Design the fixed ring that joins a gimbal's main bearing to its motor. Heights are from the housing's lower face, up positive.

- **Housing:** 90 bore, 106 outside; M2.5 threads on radius 48.5 at 30, 120, 150, 210, 240 and 330°, a 3 mm dowel at 270°. Screws at 60, 180 and 300° pass through to hold a cup below (102.4 bore, rim at −3). At 90° the housing has a flat 48.5 from the axis, with a notch 8 wide and 4 high at its lower edge for the motor's leads. An electronics tray is dowelled to this flat, its lower edge at 0 and its upper edge at 93, where the housing's cap begins, 104 across.
- **Bearing:** 76.2 outside, from −2 to −8.35, clamped from below by a ring 89 across with M2 screws on radius 41.5, every 60° from 30°. A sensor bridge adds screws at 0 and 180°, and 2 mm dowels at 5 and 175°.
- **Stator:** 56 bore, from 5.5 to 13.5; coils from 4 up, outside radius 31. Air gap 0.3. The rotor turns round the stator, 87 outside and down to 5. Leads leave at 90°.
- **Turning hub:** 49 neck, with a 66.5 flange up to −0.7.

It carries 155 N sideways and 2 N m of motor torque. Ten a year.

With an air gap of only 0.3, the bearing seat and the motor's seat must share one axis. Both are turned, in 7075 aluminium, and the holes are drilled afterwards.

The bearing goes in from below against a shoulder. Its seat is 7 deep for a ring of 6.35, so a shim can set the clamp's grip. Above it a relief of 73 clears the hub's flange, and a 51 bore leaves 1 mm round the neck.

On top, a sleeve of 55.96 centres the stator with 0.04 of play for retaining compound. A step of 59 sets its height and keeps the coils 1.5 above the deck.

The flange is clamped between housing and cup. A spigot of 89.9 enters the housing and a low step of 101.8 enters the cup, so both are centred by this one piece. A groove 8 wide through the spigot lets the motor's leads out.

At 90° the flange stands 4.5 beyond the housing's flat, and a full flange would meet the tray's lower edge with no gap. A tray cut slightly long would then not go onto its dowels, so the flange's top is milled 0.5 deep there, from 48 off the axis outward. This leaves the flange 2.5 thick under the tray, and clears the screw holes at 60 and 120°, whose centres lie only 42 off the axis in that direction.

One point is open. At the tray's upper edge the cap stands 3.5 beyond the flat, again with no gap, and this ring can't change that. Before the parts are made, 0.5 must come off either the tray's upper edge or the cap's underside above it.

CAD program (CadQuery, mm):

```python
"""Stator carrier. Holds the main bearing below and the gimbal motor's stator above.

The housing's lower face, from which the brief counts heights, lies at z = -51 here.
"""

import math
import cadquery as cq


def polar(radius, angles):
    """Points on a circle."""
    return [(radius * math.cos(math.radians(a)), radius * math.sin(math.radians(a))) for a in angles]


PITCH = {2: 0.4, 2.5: 0.45, 3: 0.5, 4: 0.7, 5: 0.8, 6: 1}
CLEAR = {2: 2.4, 2.5: 2.9, 3: 3.4, 4: 4.5, 5: 5.5, 6: 6.6}
DRILL_POINT = 118
SLIP = 0.04
LEAD = 0.5
EDGE = 0.3
DOWEL_D = 3
FINE_DOWEL_D = 2
PRINT_GAP = 0.3
STATOR_ID = 56
STATOR_Z = -45.5
MAIN_BEARING, MAIN_TOP = (63.5, 76.2, 6.35), -53  # four-point thin section, 2.5 x 3 x 0.25 inch
OUTER_CLAMP_D = 89
OUTER_SCREWS = polar(41.5, range(30, 360, 60))
BRIDGE_SCREWS = polar(41.5, (0, 180))
BRIDGE_DOWELS = polar(41.5, (5, 175))
BRIDGE_DOWEL_DEPTH = 4.5
UNIT_D = 106
HOUSING_BORE = 90
HOUSING_Z = -51
LEAD_WAY_W = 8
LEAD_WAY_FROM = 37.5
TRAY_RELIEF_FROM, TRAY_RELIEF_DEPTH = 48, 0.5  # gap under the electronics tray, from just inside the housing's flat
FLANGE_R, SPIGOT_PLAY = 48.5, 0.1
CARRIER_SCREWS, BASE_SCREWS, CARRIER_DOWEL = (polar(FLANGE_R, at) for at in ((30, 120, 150, 210, 240, 330), (60, 180, 300), (270,)))
CARRIER_TOP, CARRIER_DECK, CARRIER_FLANGE_Z, CARRIER_STEP_Z, CARRIER_Z = -37, -48.5, -54, -55, -60
CARRIER_BORE, CARRIER_SHOULDER_D, CARRIER_RELIEF_D, CARRIER_THREAD = 51, 59, 73, 6.5
BASE_WALL = 1.8


def broken(corners):
    """The points of a section; a third number at a corner is its chamfer."""
    points = []
    for before, corner, after in zip([corners[-1], *corners], corners, [*corners[1:], corners[0]]):
        if len(corner) == 2:
            points.append(corner)
            continue
        for other in (before, after):
            share = corner[2] / math.dist(corner[:2], other[:2])
            points.append(tuple(a + (b - a) * share for a, b in zip(corner[:2], other)))
    return points


def turned(corners):
    """A turned piece, from the corners (radius, z) of half its section."""
    return cq.Workplane("XZ").polyline(broken(corners)).close().revolve(360, (0, 0, 0), (0, 1, 0))


def holes(points, d, depth):
    """Plain holes down from the housing's lower face."""
    return cq.Workplane("XY", origin=(0, 0, HOUSING_Z)).pushPoints(points).circle(d / 2).extrude(-depth)


def drill_tip(d):
    return d / 2 / math.tan(math.radians(DRILL_POINT / 2))


def blind_hole(d, depth):
    return turned([(0, 0), (d / 2, 0), (d / 2, depth), (0, depth + drill_tip(d))]).val()


def blind_thread(d, depth):
    core = d - PITCH[d]
    core_depth = depth + 2 * PITCH[d]
    return turned([(0, 0), (d / 2, 0), (d / 2, depth), (core / 2, depth),
                   (core / 2, core_depth), (0, core_depth + drill_tip(core))]).val()


def from_below(points, tool):
    """The tool at each point of the carrier's lower face."""
    return cq.Workplane("XY", origin=(0, 0, CARRIER_Z)).pushPoints(points).eachpoint(lambda at: tool.moved(at), True)


CARRIER_SECTION = [(CARRIER_BORE / 2, HOUSING_Z, EDGE), (CARRIER_RELIEF_D / 2, HOUSING_Z), (CARRIER_RELIEF_D / 2, MAIN_TOP), (MAIN_BEARING[1] / 2, MAIN_TOP), (MAIN_BEARING[1] / 2, CARRIER_Z, LEAD),
                   (OUTER_CLAMP_D / 2, CARRIER_Z, EDGE), (OUTER_CLAMP_D / 2, CARRIER_STEP_Z), (UNIT_D / 2 - BASE_WALL - PRINT_GAP, CARRIER_STEP_Z, EDGE), (UNIT_D / 2 - BASE_WALL - PRINT_GAP, CARRIER_FLANGE_Z),
                   (UNIT_D / 2, CARRIER_FLANGE_Z, EDGE), (UNIT_D / 2, HOUSING_Z, EDGE), ((HOUSING_BORE - SPIGOT_PLAY) / 2, HOUSING_Z), ((HOUSING_BORE - SPIGOT_PLAY) / 2, CARRIER_DECK, LEAD),
                   (CARRIER_SHOULDER_D / 2, CARRIER_DECK), (CARRIER_SHOULDER_D / 2, STATOR_Z), ((STATOR_ID - SLIP) / 2, STATOR_Z), ((STATOR_ID - SLIP) / 2, CARRIER_TOP, LEAD), (CARRIER_BORE / 2, CARRIER_TOP, EDGE)]

carrier_lead_way = (
    cq.Workplane("XY", origin=(0, LEAD_WAY_FROM + 10, HOUSING_Z))
    .rect(LEAD_WAY_W, 20)
    .extrude(CARRIER_DECK - HOUSING_Z)
    .edges("|Z")
    .fillet(2.5)
)
tray_relief = (
    cq.Workplane("XY", origin=(0, TRAY_RELIEF_FROM + 5, HOUSING_Z))
    .rect(UNIT_D, 10)
    .extrude(-TRAY_RELIEF_DEPTH)
)

result = (
    turned(CARRIER_SECTION)
    .cut(carrier_lead_way)
    .cut(tray_relief)
    .cut(holes(CARRIER_SCREWS + BASE_SCREWS, CLEAR[2.5], HOUSING_Z - CARRIER_STEP_Z))
    .cut(holes(CARRIER_DOWEL, DOWEL_D, HOUSING_Z - CARRIER_STEP_Z))
    .cut(from_below(OUTER_SCREWS + BRIDGE_SCREWS, blind_thread(2, CARRIER_THREAD)))
    .cut(from_below(BRIDGE_DOWELS, blind_hole(FINE_DOWEL_D, BRIDGE_DOWEL_DEPTH)))
)
```
